A letter sorter stores each letter's destination on a shaft with thirteen small wheels. Fitting them singly would take too long, so we want them supplied in sets that go on in one push.

1. Shaft: 4.76 mm diameter, open at one end.
2. Wheels: thirteen at 12 mm pitch, 19 mm outside, with treads 3 mm wide.
3. Each wheel has two grooves in the shaft, 2 mm wide and 0.5 mm deep. From the wheel's outer face, in its first position, they begin at 4.8 and 9.8 mm. It must click into either.
4. Once fitted, every wheel must slide 5 mm and turn by itself without touching its neighbours.
5. It takes about 1 N to move a wheel. The wheels run dry, in paper dust.
6. Whatever joins the set must come away with hand cutters and leave the treads clean.
7. Number: 132 sets a year, with no money for a mould.

Printing in nylon powder makes the whole set at once, with its spring tongues, and needs no mould. The row is 150.8 mm long.

The wheels stand at exactly the grooves' pitch, so one push along the shaft brings all thirteen tongues to their first grooves together. A single tie, 0.8 mm square, joins them. It meets each wheel on a spoke 1 mm wide, between 5.2 and 6 mm from the axis. That is well inside the 9.5 mm tread radius, so a cut stub never touches the track.

Between two discs the tie is free for 9 mm, and it passes more than 1 mm outside the hubs, which leaves room for cutter tips. Snip the tie close to both discs and take the piece out: a 5 mm throw leaves only 4 mm between two discs, and the two stubs together must be shorter than that. Then each wheel moves alone. Its hub is 6.8 mm long, so after a 5 mm throw 0.2 mm remains to the next wheel.

The model, in CadQuery:

```python
"""Code wheel row."""

import math

import cadquery as cq


def span(ends):
    return ends[1] - ends[0]


RUNNING = 0.1
CODE_SHAFT_D = 4.76
BITS = 13
BIT_PITCH = 12
WHEEL_D, WHEEL_T, WHEEL_L, WHEEL_HUB_D, WHEEL_BORE, TIE = 19, 3, 6.8, 7, 5.1, 0.8
TONGUE_ROOT, TONGUE_W, TONGUE_T, SLIT, DETENT_DEPTH, DETENT_W = 0.8, 2.6, 0.7, 0.6, 0.5, 2
TONGUE_R = WHEEL_BORE / 2 + RUNNING
SPOKES, SPOKE_WINDOW = 6, ((5, 2.3), (7.4, 3.7), (8.2, 1.2))


def brick(xs, ys, zs):
    return cq.Workplane("XY", origin=(xs[0], ys[0], zs[0])).box(span(xs), span(ys), span(zs), centered=False)


def hexagon(across):
    """A hexagonal bar with a flat towards +x."""
    radius = across / 2 / math.cos(math.radians(30))
    angles = [math.radians(30 + 60 * corner) for corner in range(6)]
    return (
        cq.Workplane("XY")
        .polyline([(radius * math.cos(a), radius * math.sin(a)) for a in angles])
        .close()
        .extrude(WHEEL_L)
    )


def make_code_wheel():
    """It runs on six flats, whose corners take up paper dust. A springy tongue clicks into a groove and holds it with 0.8 N"""
    back, seat = TONGUE_R + TONGUE_T, CODE_SHAFT_D / 2 + 0.02
    barb = (TONGUE_R, WHEEL_L - 1.3 * DETENT_W), (seat - DETENT_DEPTH, WHEEL_L - DETENT_W / 2), (seat, WHEEL_L)
    tongue = (
        cq.Workplane("XZ")
        .polyline([(back, WHEEL_L), (back, TONGUE_ROOT), (TONGUE_R, TONGUE_ROOT), *barb])
        .close()
        .extrude(TONGUE_W / 2, both=True)
    )
    window = (
        cq.Workplane("XY")
        .polyline([*((x, -y) for x, y in SPOKE_WINDOW), *SPOKE_WINDOW[::-1]])
        .close()
        .extrude(WHEEL_T)
    )
    wheel = cq.Workplane("XY").circle(WHEEL_D / 2).extrude(WHEEL_T)
    for spoke in range(SPOKES):
        wheel = wheel.cut(window.rotate((0, 0, 0), (0, 0, 1), spoke * 360 / SPOKES))
    slot = brick((0, back + SLIT), (-TONGUE_W / 2 - SLIT, TONGUE_W / 2 + SLIT), (TONGUE_ROOT, WHEEL_L))
    return wheel.union(hexagon(WHEEL_HUB_D)).cut(hexagon(WHEEL_BORE)).cut(slot).union(tongue)


wheel = make_code_wheel()
result = brick((-TIE / 2, TIE / 2), (-WHEEL_HUB_D + 1, -WHEEL_HUB_D + 1 + TIE), (WHEEL_T, (BITS - 1) * BIT_PITCH))
for bit in range(BITS):
    result = result.union(wheel.translate((0, 0, bit * BIT_PITCH)))
```
